The keypad of a hand-held lab instrument is wiped with 70 % ethanol, and this cover between keys and circuit board must keep the switches dry and lead the beeper's sound out; 3,000 a year. With x and y from the rocker key's centre and heights from the board, nine switch buttons, 2.2 mm wide and 2.5 mm high, stand at (4, ±11), (−4, ±11), (−12, ±11), (−21, 0) and (±3.5, 0), and the keys' undersides rest at 3.0 mm and go down 0.3 mm. The bezel presses with a rim 1.2 mm wide at 2.35 mm height, round the joined fields x −16.5 to 8.5, y ±17.3 and x −26.6 to −9.5, y ±7.8; at (−12.2, 0) the beeper's top at 1.9 mm faces the bezel's underside at 4.2 mm with a 1.3 mm sound hole, and the rocker's pivot line, 5.5 mm long, needs support at 3.0 mm.

One soft skin over all nine switches seals them without a seal at each key. Silicone withstands ethanol and gives way under a fingertip, and compression moulding suits such a shallow shape.

A wall 1.4 mm thick follows the bezel's rim and stands on the board. It is 2.7 mm high, so the rim at 2.35 mm squeezes it by 0.35 mm and closes the joint above and below.

The skin is 0.5 mm thick, with its top at 2.7 mm. A key that goes down its 0.3 mm only just reaches it, so it does not have to press the whole skin down. Over each button a cap 3.8 mm wide rises to 3.0 mm and fills the space between button and key; a 2.6 mm pocket underneath clears the button.

A post 1.4 mm thick carries the rocker along its pivot line. The sound passes through a duct 3.3 mm wide with a 1.3 mm bore. It is 0.35 mm taller than the gap between beeper and bezel, and so seals at both ends.

The part in FreeCAD (millimetres):

```python
"""Key mat. A skin between keys and switches, on a wall that stands on the board.

The rocker key's centre is at x = -40.5, y = 0, and the board's top at z = 0.
"""

import FreeCAD as App
import Part
from FreeCAD import Vector

BEZEL_TOP = 1.8
SOUND_HOLE = (-52.7, 0)
SOUND_BORE = 1.3
SMALL_KEYS = [(x, y) for y in (-11, 11) for x in (-36.5, -44.5, -52.5)]
ROCKER_KEY, ROCKER_AT, ROCKER_ARM = (12, 5.5), -40.5, 3.5
ENTER_AT = -61.5
SWITCHES = [*SMALL_KEYS, (ENTER_AT, 0), (ROCKER_AT + ROCKER_ARM, 0), (ROCKER_AT - ROCKER_ARM, 0)]
KEY_FLANGE = 0.9
KEY_PLAY = 0.3
SWITCH_HIGH = 2.5
KEY_TRAVEL = 0.3
MAT, MAT_WALL, MAT_SQUEEZE, MAT_FIELDS = 0.5, 1.4, 0.35, [(-57, -32, 17.3), (-67.1, -50, 7.8)]
BEEPER_HIGH, SOUND_DUCT = 1.9, 3.3
KEYS_LOW = -BEZEL_TOP - KEY_PLAY - KEY_FLANGE
BOARD_TOP = KEYS_LOW - MAT - SWITCH_HIGH
MAT_HIGH = SWITCH_HIGH + MAT - KEY_TRAVEL


def mat_block(high, inset=0.0):
    fields = []
    for back, front, half in MAT_FIELDS:
        box = Part.makeBox(front - back - 2 * inset, 2 * (half - inset), high,
                           Vector(back + inset, inset - half, 0))
        corners = [e for e in box.Edges if e.BoundBox.ZLength > high / 2]
        fields.append(box.makeFillet(3 - inset, corners))
    return fields[0].fuse(fields[1]).removeSplitter()


mat = mat_block(MAT_HIGH).cut(mat_block(MAT_HIGH - MAT, MAT_WALL))

# a cap over each button
caps = [Part.makeCylinder(1.9, KEY_TRAVEL, Vector(x, y, MAT_HIGH)) for x, y in SWITCHES]
mat = mat.fuse(caps)
mat = mat.cut([Part.makeCylinder(1.3, SWITCH_HIGH, Vector(x, y, 0)) for x, y in SWITCHES])

# a post under the rocker's axis
post = Part.makeBox(MAT_WALL, ROCKER_KEY[1], SWITCH_HIGH + MAT,
                    Vector(ROCKER_AT - MAT_WALL / 2, -ROCKER_KEY[1] / 2, 0))

# a duct, sealed on beeper and bezel
duct_long = MAT_SQUEEZE - BEZEL_TOP - BOARD_TOP - BEEPER_HIGH
duct = Part.makeCylinder(SOUND_DUCT / 2, duct_long, Vector(*SOUND_HOLE, BEEPER_HIGH))
mat = mat.fuse([post, duct])
mat = mat.cut(Part.makeCylinder(SOUND_BORE / 2, duct_long + 2, Vector(*SOUND_HOLE, BEEPER_HIGH - 1)))

result = mat.removeSplitter()
Part.show(result)
```
